The hub of a robotic lawn mower's rear wheel needs a cover that hides the motor's screws and gives the wheel its four-armed face. Datum: the wheel's axis, with z outward from the tyre's outer face; sizes in mm.

- Motor nose: flat, 20 across, at z -11, with a central M5 thread.
- Four M4 screw heads at radius 28, up to z -8.9.
- The ring round the cap has an eye of radius 56 and a four-armed opening. One pair of arms reaches 77.3 from the axis, 24.6 wide at the ends and 44 in the middle. The other reaches 75.3, 32.6 and 47 wide.
- A soft plug, 26 in diameter and 8 long, closes the access to the central screw.
- The mower's side guard stands 11 beyond the tyre; stay behind it.
- Load: 120 N inward from a wall.
- Sun, mud, hosing.
- 60,000 a year.

One central M5 screw holds the cap, so the four M4 screws behind it are reached after one plug and one screw. A hollow post, about 30 mm across, runs back to the motor's nose at z -11. It passes well inside the four screw heads. Its 3 mm floor takes the screw, its 26 mm bore takes the plug, and a wall's push goes straight through it into the hub.

The arms fill the ring's opening with 0.3 mm all round at their foot, which the drafts of both parts open to about 0.7 mm at the ring's face (z 1), and so also keep the cap from turning. The longer pair rises to z 6.5, 4.5 mm behind the guard's face; the other pair lies up to 2.6 mm lower. Behind the arms a round skirt closes the ring's eye to 1 mm.

I mould it in ASA, which needs no paint in the sun. Walls are 2.2 mm and hollow from behind, and everything is drafted along the axis, so the mould needs no slides. Two shallow slots mark the long arms.

CAD program (build123d, mm):

```python
"""Rear cap."""

import math
from build123d import *

def oblong(u0, u1, v0, v1, r=0):
    return [(u0, v0, r), (u1, v0, r), (u1, v1, r), (u0, v1, r)]


DRAFT = 1
REAR = dict(radius=102, lug=6, lugs=14, width=67, face=226, ring=88, eye=56, arm=77, motor=50, length=55, neck=16, shoulder=80, seat=12, rpm=57)
WEB = -15
WEB_T = 3
CAP_TOP = 6.5
BADGE_D = 26


def contour(points, inset=0.0, z=0.0):
    """The closed outline through the corners, moved inward by inset."""
    if sum(a[0] * b[1] - b[0] * a[1] for a, b in zip(points, points[1:] + points[:1])) < 0:
        points = points[::-1]
    spots, corners = [Vector(p[0], p[1], z) for p in points], []
    for k, p in enumerate(spots):
        a, b = (p - spots[k - 1]).normalized(), (spots[(k + 1) % len(spots)] - p).normalized()
        turn = math.atan2(a.cross(b).Z, a.dot(b))
        p += Vector(-a.Y - b.Y, a.X + b.X) * (inset / (1 + a.dot(b)))
        if len(points[k]) < 3 or not points[k][2]:
            corners.append([p])
            continue
        r = max(points[k][2] - math.copysign(1, turn) * inset, 0.3)
        run = r * math.tan(abs(turn) / 2)
        corners.append([p - a * run, p + (b - a).normalized() * (r / math.cos(turn / 2) - r), p + b * run])
    edges = []
    for here, there in zip(corners, corners[1:] + corners[:1]):
        edges += [Edge.make_three_point_arc(*here)] if len(here) > 1 else []
        edges.append(Edge.make_line(here[-1], there[0]))
    return edges


def skinned(*levels):
    """The solid between outlines of the same corners: planes between lines, cones between arcs."""
    faces = [Face(Wire(levels[0])), Face(Wire(levels[-1]))]
    for low, high in zip(levels, levels[1:]):
        for a, b in zip(low, high):
            if a.geom_type == GeomType.LINE and (a % 0).cross(b % 0).length < 1e-9:
                faces.append(Face(Wire.make_polygon([a @ 0, a @ 1, b @ 1, b @ 0])))
            elif (a.geom_type == GeomType.CIRCLE and (a.arc_center - b.arc_center).cross(a.normal()).length < 1e-6
                  and (a % 0 - b % 0).length + (a % 1 - b % 1).length < 1e-6):
                faces.append(Face.revolve(Edge.make_line(a @ 0, b @ 0), math.degrees(a.length / a.radius), Axis(a.arc_center, a.normal())))
            else:
                faces.append(Face.make_surface_from_curves(a, b))
    return Solid(Shell(faces))


def slope(degrees):
    return math.tan(math.radians(degrees))


def drafted(points, z0, z1, draft=DRAFT, inset=0.0, size_at=None):
    """The outline extruded from z0 to z1, narrowing by the draft on the way; it has its size at z0, or at size_at."""
    start, way = z0 if size_at is None else size_at, math.copysign(slope(draft), (z1 - z0) * draft)
    return skinned(*[contour(points, inset + (z - start) * way, z) for z in (z0, z1)])


def rod(start, end, d, draft=0.0):
    """A cylinder, or with draft a cone that narrows toward its end."""
    way = Vector(end) - Vector(start)
    on = Plane(start, z_dir=way)
    return Solid.make_cone(d / 2, d / 2 - way.length * slope(draft), way.length, on) if draft else Solid.make_cylinder(d / 2, way.length, on)


def bores(spots, z0, z1, d, draft=0.0):
    """Upright holes, d across at z0."""
    return [rod((x, y, z0), (x, y, z1), d, draft) for x, y, *_ in spots]


def turned(points, at=(0, 0)):
    """The section (r, z) revolved about an upright axis."""
    return Solid.revolve(Plane.XZ * Face(Wire(contour(points))), 360, Axis.Z).translate((at[0], at[1], 0))


def cut(*shapes):
    add([s for shape in shapes for s in (shape if isinstance(shape, list) else [shape])], mode=Mode.SUBTRACT)


def join(*shapes):
    add([s for shape in shapes for s in (shape if isinstance(shape, list) else [shape])])


def cap_arms(wheel):
    """The long raised arm, and the shorter, wider one across it."""
    r, k = wheel["arm"], wheel["ring"] / REAR["ring"]
    long = [(r, 12 * k, 3), (0, 23 * k, 120), (-r, 12 * k, 3), (-r, -12 * k, 3), (0, -23 * k, 120), (r, -12 * k, 3)]
    wide = [(16 * k, r - 2, 3), (-16 * k, r - 2, 3), (-24 * k, 0, 120), (-16 * k, 2 - r, 3), (16 * k, 2 - r, 3), (24 * k, 0, 120)]
    return long, wide


CAP_FOOT = -7
wheel = REAR

long, wide, t = *cap_arms(wheel), 2.2

def body(wall):
    arms = [skinned(contour(arm, wall, CAP_FOOT), contour(arm, wall + 0.3, top - 3 - wall / 2), contour(arm, wall / 2 + 3, top - wall))
            for arm, top in ((long, CAP_TOP), (wide, CAP_TOP - 2.6))]
    slopes = turned([(0, CAP_FOOT), (wheel["ring"], CAP_FOOT), (wheel["ring"], CAP_TOP - 4.2 - wall), (0, CAP_TOP + 2.4 - wall)])
    return (arms[0].fuse(arms[1]) & slopes).fuse(rod((0, 0, CAP_FOOT), (0, 0, -2 - wall), 2 * (wheel["eye"] - 1 - wall), 8))

with BuildPart() as cap:
    add(body(0))
    cut(body(t))
    join(rod((0, 0, CAP_TOP - 1), (0, 0, WEB + WEB_T + 1), BADGE_D + 4.6, DRAFT))
    cut(rod((0, 0, CAP_TOP), (0, 0, WEB + WEB_T + 4), BADGE_D, 0.6), bores([(0, 0)], WEB, 0, 5.5))
    sunk = Pos(0, 0, -0.7) * turned([(0, CAP_TOP + 6), (wheel["ring"], CAP_TOP + 6), (wheel["ring"], CAP_TOP - 4.2), (0, CAP_TOP + 2.4)])
    slots = [wheel["arm"] * s for s in (0.75, -0.75)]
    cut([drafted(oblong(x - 8, x + 8, -2.2, 2.2, 1.2), CAP_TOP + 1, CAP_TOP + 1.5 - 6.6 * abs(x) / wheel["ring"] - 0.2, 3) & sunk for x in slots])

result = cap.part
```
